This screw sets the overload valve in a jack's valve base. It presses on a coil spring, 10 mm outside, with about 250 N. The spring gains about 100 N for each millimetre. The screw is set once on the test bench and must then keep oil from seeping out.

Depths are from the mouth of the port. It is tapped M16 x 1 for 6.5 mm, with a 15 mm core down to 8 mm. A taper then narrows from 13.6 to 12.2 mm, ending 10.3 mm down, and a plain 12.2 mm bore follows. At the right setting the spring's end is 14 mm down. The frame passes 0.5 mm outside the mouth.

The oil here is at reservoir pressure. 100,000 a year.

One piece adjusts and seals. The M16 x 1 thread is only 5 mm long, since it bears just 250 N. A turn changes the spring force by about 100 N, fine enough to set with a key. The thread's leading end has a 0.7 mm x 45° chamfer, like the outer end's. It narrows that end to 14.6 mm, which enters the port's 15 mm core; a square end, 16 mm across, would be 1 mm too wide and start badly. The two chamfers leave 3.6 mm of full thread, still ample for 250 N.

Ahead of the thread a 12.1 mm nose reaches into the plain bore. Its groove carries a 9.5 x 1.5 O-ring, about 13 mm across when fitted. The ring clears the 15 mm core and is squeezed gently by the taper. At the right setting it sits about 1.5 mm inside the plain bore, so it still seals if the screw is backed off a turn. In the jack only half a turn is free, as the frame is 0.5 mm from the mouth: a spring that needs more is changed on the bench.

The screw is 14 mm long and ends flush with the mouth, clear of the frame. A 5 mm hexagon socket, 4 mm deep, replaces a projecting head.

It is 23MnB4, cold-headed with a turned groove and a rolled thread, class 10.9 and zinc plated.

The part in CadQuery (millimetres):

```python
"""Overload screw. z = 0 is the nose's end, which presses on the spring 14 mm down the port; z rises toward the mouth."""

import math

import cadquery as cq

SNUG = 0.1
RELIEF_BORE = 12.2
ADJUSTER_D = 16
ADJUSTER_PITCH = 1

RELIEF_LAND = (RELIEF_BORE - SNUG) / 2
RELIEF_THREAD, RELIEF_KEY = (ADJUSTER_D, ADJUSTER_PITCH, 9, 14), (5, 4)  # diameter, pitch, from, to; socket for a 5 mm ISO 2936 key
RELIEF_GROOVE = [(RELIEF_LAND, 1.2), (5, 1.2), (5, 3.3), (RELIEF_LAND, 3.3)]  # for an O-ring 9.5 x 1.5, which passes through the thread's core
RELIEF_SCREW = [(0, 0), (RELIEF_LAND - 0.45, 0), (RELIEF_LAND, 0.45), *RELIEF_GROOVE, (RELIEF_LAND, 9), (ADJUSTER_D / 2 - 0.7, 9), (ADJUSTER_D / 2, 9.7), (ADJUSTER_D / 2, 13.3), (ADJUSTER_D / 2 - 0.7, 14), (0, 14)]  # the thread is chamfered at both ends

screw = cq.Workplane("XZ").polyline(RELIEF_SCREW).close().revolve(360, (0, 0, 0), (0, 1, 0))

socket = (
    cq.Workplane("XY", origin=(0, 0, RELIEF_THREAD[-1]))
    .polygon(6, RELIEF_KEY[0] / math.cos(math.pi / 6))
    .extrude(-RELIEF_KEY[1])
)

result = screw.cut(socket)
```
